- Gives the rolling mast of a small walking machine a smooth journal on a threaded rod.
- Datum: the rod's axis, and the middle of the mast's bearing.
- The M5 rod passes through the part. Nuts, tightened with 2 N m, clamp it between two flat washers with 5.3 mm bores.
- A bronze bearing runs on it: 6.98 mm bore as fitted, 6.4 mm long. The washers also guide the bearing's ends, which must stay free when the nuts are tight.
- Load: about 30 N across the axis. The mast rocks through 8° about every 11 s, in PTFE grease.
- Two a year, for a dry laboratory.

A thread would chew the bronze, so the bearing gets its own journal. I turn it from stainless 303, which cuts cleanly and does not rust under the grease.

The outside is 6.94 mm, which leaves 0.04 mm of running play. The length is 6.6 mm, so the nuts clamp the sleeve while the bearing keeps 0.2 mm of end play. The bore is 5.1 mm and slides over the M5 thread.

That leaves a wall of 0.92 mm, which has to carry the nuts. 2 N m on M5 gives roughly 2,000 N. On the ring between the washer's 5.3 mm bore and the sleeve's 0.15 mm chamfer, that is about 160 MPa, which the steel bears. I keep the chamfer that small for this reason.

Journal and bore are cut in one chucking, so they run true to each other; then the piece is faced to length.

CAD program (CadQuery, mm):

```python
"""Pivot sleeve. Smooth journal on the spine's thread, a little longer than the bush"""

import cadquery as cq

SPINE_HOLE = 5.1
BUSH_L = 6.4
PIVOT_D, PIVOT_PLAY, END_PLAY = 7, 0.06, 0.2  # pressing the bush in takes 0.02 of that play
SLEEVE_EDGE = 0.15
SLEEVE_L = BUSH_L + END_PLAY

result = (
    cq.Workplane("XY")
    .circle((PIVOT_D - PIVOT_PLAY) / 2)
    .extrude(SLEEVE_L / 2, both=True)
    .faces("<Z or >Z")
    .edges()
    .chamfer(SLEEVE_EDGE)
    .faces(">Z")
    .workplane()
    .hole(SPINE_HOLE)
)
```
